Please design the pinion that takes the robot's swivel motor to its centre gear. All depths run from the motor's face.

The shaft is 35 mm across and 79 long, with a shoulder at 5, a 10 mm wide key from 11 to 56 and an M8 thread in its end. The centre gear has 85 teeth of module 3, lies 153 mm off the shaft's axis and spans depths 107 to 137. Backlash should be near 0.18 mm.

A 60 x 80 x 8 lip seal sits in the casting from 7 to 15 and keeps the gear's grease from the motor. It must run on your part. Motor and pinion go in together through that seal, and come out the same way for repair. The well around them is 72 mm wide and 144 deep.

The worst torque is 50 N m, when the brake drops. Speed reaches 3,560 rpm. We need 1,000 a year.

A centre distance of 153 mm with 85 teeth leaves 17 for the pinion. Its tips are then 57 mm across, so they pass a 60 mm seal.

The teeth lie beyond the shaft's end, so the pinion is a long sleeve. It is 60 mm across up to 73, where the seal runs. A cone of 17° then drops to 54 mm and opens the lip as the part goes in. A 43 mm neck, just under the tooth roots, lets the hob run out. The teeth span 106 to 140, which covers the gear with room for error.

An M8 screw, its head sunk in the toothed end, clamps the sleeve to the shaft's shoulder. The keyway is blind, so it ends in an 8 mm undercut for the broach.

50 N m makes 1,960 N at the teeth, or about 73 MPa at their roots, so wear decides the steel. I turn and hob tempered 42CrMo4, grind the bore and the seal's track, and nitride it, which needs no quench.

CAD program (build123d, mm):

```python
"""Swivel pinion."""

import math
from typing import NamedTuple
from build123d import *

LEAD = 0.5  # lead-in chamfer
WAYS = {"+X": (1, 0, 0), "-X": (-1, 0, 0), "+Y": (0, 1, 0), "-Y": (0, -1, 0), "+Z": (0, 0, 1), "-Z": (0, 0, -1)}


def facing(way, x=0, y=0, z=0):
    """A frame at the point, with its z along the way."""
    return Plane((x, y, z), x_dir=WAYS["+Y" if way[1] == "X" else "+X"], z_dir=WAYS[way]).location


def polar(r, angle):
    return r * math.cos(math.radians(angle)), r * math.sin(math.radians(angle))


def evenly(count, first=0):
    return [first + 360 * k / count for k in range(count)]


def circle_of(at, d, angles, z=0):
    return [at * Pos(*polar(d / 2, angle), z) for angle in angles]


def box(u0, u1, v0, v1, r=0):
    return [(u0, v0, r), (u1, v0, r), (u1, v1, r), (u0, v1, r)]


def corners(points):
    """The points that an outline passes at each corner (u, v, size): one if sharp, two for a chamfer (size < 0), three for a radius."""
    passed = []
    for before, (u, v, *size), after in zip(points[-1:] + points, points, points[1:] + points[:1]):
        here, size = Vector(u, v), size[0] if size else 0
        back, on = ((Vector(*p[:2]) - here).normalized() for p in (before, after))
        half = math.radians(back.get_angle(on)) / 2
        if size > 0:
            passed.append((here + back * (size / math.tan(half)), here + (back + on).normalized() * (size / math.sin(half) - size), here + on * (size / math.tan(half))))
        else:
            passed.append((here - back * size, here - on * size) if size else (here,))
    return passed


def outline(points):
    """A sketch from the corners of its outline."""
    passed = corners(points)
    with BuildSketch() as flat:
        with BuildLine():
            for corner, following in zip(passed, passed[1:] + passed[:1]):
                if len(corner) > 1:
                    ThreePointArc(*corner) if len(corner) == 3 else Line(*corner)
                if (following[0] - corner[-1]).length > 1e-6:
                    Line(corner[-1], following[0])
        make_face()
    return flat.sketch


def slab(axis, shape, start, end, edge=0, draft=0):
    """An outline in (y, z), (x, z) or (x, y), extruded along X, Y or Z. With draft it narrows toward its end, and only that end's edge is rounded."""
    plane = {"X": Plane.YZ.offset(start), "Y": Plane.XZ.offset(-start), "Z": Plane.XY.offset(start)}[axis]
    way = Vector(WAYS["+" + axis]) * math.copysign(1, end - start)
    face = (plane * (outline(shape) if isinstance(shape, list) else shape)).face()
    with BuildPart() as part:
        extrude(face if face.normal_at().dot(way) > 0 else -face, abs(end - start), taper=draft)
        if edge:
            ends = part.edges().group_by(Axis((0, 0, 0), way))
            fillet(ends[-1] if draft else ends[0] + ends[-1], edge)
    return part.part


def turned(profile, at=Location()):
    """A profile in (radius, height), revolved about the frame's z."""
    with BuildPart() as part:
        revolve(Plane.XZ * outline(profile), Axis.Z)
    return at * part.part


def cut(*tools):
    add([solid for tool in tools for solid in tool.solids()], mode=Mode.SUBTRACT)


SWIVEL_MODULE, SWIVEL_TEETH = 3, (17, 85)
PRESSURE_ANGLE = 20
BACKLASH = {2: 0.07, 3: 0.09}  # by module, off each gear's teeth: 0.14 and 0.18 a mesh, where ISO/TR 10064-2 asks 0.12 and 0.15
KEYS = {14: (5, 3, 2.3), 20: (6, 3.5, 2.8), 24: (8, 4, 3.3), 35: (10, 5, 3.3)}  # DIN 6885, by shaft: width, depth in the shaft, depth in the hub


def half_gap(module, teeth, backlash, radius):
    """Degrees from the middle of a tooth gap to its involute."""
    r, angle = module * teeth / 2, math.radians(PRESSURE_ANGLE)
    pressure = math.acos(min(r * math.cos(angle) / radius, 1))
    return math.degrees((math.pi * module / 2 + backlash) / (2 * r) - math.tan(angle) + angle + math.tan(pressure) - pressure)


def gap_points(module, teeth, backlash):
    """One side of a tooth gap that lies on +x: the middle of its root, its foot, and three points of the involute, the last just outside the tips."""
    r = module * teeth / 2
    root, tip = r - 1.25 * module, r + 1.2 * module
    start = max(r * math.cos(math.radians(PRESSURE_ANGLE)), root + 0.45 * module)
    return (root, 0), *(polar(radius, half_gap(module, teeth, backlash, radius)) for radius in (root + 0.3 * module, start, (start + tip) / 2 - 0.1 * module, tip))


def tooth_gaps(module, teeth, start, end, backlash=None):
    """What the hob takes from a spur gear or a spline; one gap lies on +x."""
    root, foot, *flank = gap_points(module, teeth, backlash or BACKLASH[module])
    foot, below = (foot[0], foot[1] - 0.025 * module), lambda point: (point[0], -point[1])
    with BuildSketch() as gap:
        with BuildLine():
            heel = (root[0] + 0.06 * module, 0.7 * foot[1])
            Spline(below(flank[0]), below(foot), below(heel), root, heel, foot, flank[0])
            ThreePointArc(*flank)
            ThreePointArc(*map(below, flank))
            Line(flank[-1], below(flank[-1]))
        make_face()
    tool = slab("Z", gap.sketch, start - 0.01, end + 0.01).solid()
    return [Rot(0, 0, angle) * tool for angle in evenly(teeth)]


def tip_r(module, teeth):
    return module * (teeth / 2 + 1)


def undercut(r, floor, start, end):
    """Corners of a groove in a turned profile."""
    return [(r, start), (floor, start), (floor, end), (r, end)]


def keyway(d, start, end):
    """A hub's keyway on +x."""
    width, _, depth = KEYS[d]
    return slab("Z", box(0, d / 2 + depth, -width / 2, width / 2), start, end)


class Motor(NamedTuple):
    square: float
    flange_t: float
    pilot_d: float
    bolts: tuple  # size, circle
    shaft_d: float
    shaft_l: float
    end_thread: int
    ends: tuple  # depths at which stator, brake and encoder end
    rotor_d: float
    lead: float  # the way that the power cable leaves: 90 toward the flange, -90 away from it
    key: tuple  # where it begins and ends
    shoulder: float = 5

    def holes(self, at, z=0):
        return circle_of(at, self.bolts[1], evenly(4, 45), z)

    def sockets(self):
        """Frames of the power socket, on +x, and the encoder socket, on the rear end."""
        return facing("+X", self.square / 2 + 8, 0, -(self.ends[0] + self.ends[1]) / 2) * Rot(0, 0, self.lead), facing("-Z", 0, 0, -self.ends[2])

    def o_ring(self):
        return self.pilot_d + 5.7 if self.square > 150 else self.pilot_d + 4


MAIN_MOTOR = Motor(180, 18, 114.3, (12, 200), 35, 79, 8, (165, 228, 262), 96, 90, (11, 56))
MOTOR_SEAL = (60, 80, 8)
SWIVEL_PINION_Z, SWIVEL_PINION_SEAT = (106, 140), 131  # from the motor's face: its teeth, and the end screw's head
SWIVEL_PINION_FLOOR = MAIN_MOTOR.shaft_l + 0.5
SWIVEL_PINION_CONE = [(MOTOR_SEAL[0] / 2, 73), (27, 83)]  # 17 degrees: it opens the seal's lip as the pinion goes in, teeth first
SWIVEL_KEYWAY_END, KEYWAY_UNDERCUT = MAIN_MOTOR.key[1] + 1, 8  # the broach and its chips run out into the undercut
SWIVEL_PINION = [(MAIN_MOTOR.shaft_d / 2, MAIN_MOTOR.shoulder, -LEAD), (MOTOR_SEAL[0] / 2, MAIN_MOTOR.shoulder, -1.5), *SWIVEL_PINION_CONE, (21.5, 83), (21.5, SWIVEL_PINION_Z[0]),
                 *[(tip_r(SWIVEL_MODULE, SWIVEL_TEETH[0]), z) for z in SWIVEL_PINION_Z], (7.5, SWIVEL_PINION_Z[1]), (7.5, SWIVEL_PINION_SEAT), (4.5, SWIVEL_PINION_SEAT), (4.5, SWIVEL_PINION_FLOOR), (MAIN_MOTOR.shaft_d / 2, SWIVEL_PINION_FLOOR),
                 *undercut(MAIN_MOTOR.shaft_d / 2, 21.5, SWIVEL_KEYWAY_END + KEYWAY_UNDERCUT, SWIVEL_KEYWAY_END)]

with BuildPart() as pinion:
    add(turned(SWIVEL_PINION))
    cut(*tooth_gaps(SWIVEL_MODULE, SWIVEL_TEETH[0], *SWIVEL_PINION_Z))
    cut(keyway(MAIN_MOTOR.shaft_d, MAIN_MOTOR.shoulder, SWIVEL_KEYWAY_END))

result = pinion.part
```
